- Keeps water and dirt out of a brake bleed nipple; pulled off by hand for bleeding and used again.
- Nipple, measured upward from the top of its hexagon: neck 4.6 mm in diameter and 3 mm high, then a hose barb of 5.8 mm up to 5 mm, tapering to 4.2 mm at 7.5 mm.
- It must hold by itself against vibration.
- Two of the nipples stand parallel, 15 mm apart, and both are capped.
- Road spray, sunlight, traces of DOT 4 fluid. No pressure.
- Each unit has six: 336,000 a year.

The cap has to stretch over the barb and close again on the neck, so it is rubber, and EPDM withstands both DOT 4 and weather.

A lip of 4.5 mm bore sits in the 4.6 mm neck with a light squeeze. To get there it stretches by 29 % over the 5.8 mm barb. Slopes above and below the lip lead it on and off, and let the moulded cap strip from its core without a split core.

Above the lip the inside is 5.8 mm wide and its ceiling lies 8.5 mm above the hexagon, so the nipple's tip stays 1 mm clear and the cap can seat on the hexagon. The crown is 2.5 mm thick.

Fingers need something to pull: a 12.5 mm rim, 2 mm high, round a body that tapers toward 9.5 mm. Side by side at 15 mm, two rims leave 2.5 mm between them.

The part in OpenSCAD (millimetres):

```openscad
// Nipple cap.

$fn = 96;

nipple_cap = [11, 12.5, 9.5];  // height, rim, top

function unit(v) = v / norm(v);
function xy(c) = [c[0], c[1]];

// Points of an arc of radius r that rounds the corner p between a and b
function arc(a, p, b, r) =
    let (
        u = unit(a - p),
        v = unit(b - p),
        half = acos(u * v) / 2,
        centre = p + unit(u + v) * r / sin(half),
        from = p + u * r / tan(half) - centre,
        to = p + v * r / tan(half) - centre,
        start = atan2(from[1], from[0]),
        sweep = atan2(cross(from, to), from * to),
        steps = ceil($fn * abs(sweep) / 360)
    )
    [for (i = [0 : steps])
        centre + r * [cos(start + sweep * i / steps), sin(start + sweep * i / steps)]];

// A polygon through [u, v] or [u, v, radius] corners.
module outline(corners) {
    n = len(corners);
    polygon([
        for (i = [0 : n - 1])
            let (c = corners[i])
            each len(c) > 2
                ? arc(xy(corners[(i + n - 1) % n]), xy(c), xy(corners[(i + 1) % n]), c[2])
                : [c]
    ]);
}

// Its lip snaps into the nipple's neck.
module dust_cap(height, rim, top) {
    rotate_extrude()
        outline([
            [0, height], [0, height - 2.5], [2.9, height - 2.5, 0.6], [2.9, 3], [2.25, 2.4], [2.25, 0.6], [2.9, 0],
            [rim / 2, 0, 0.6], [rim / 2, 2, 0.6], [rim / 2 - 0.6, 2.6], [top / 2, height, 1.5]
        ]);
}

dust_cap(nipple_cap[0], nipple_cap[1], nipple_cap[2]);
```
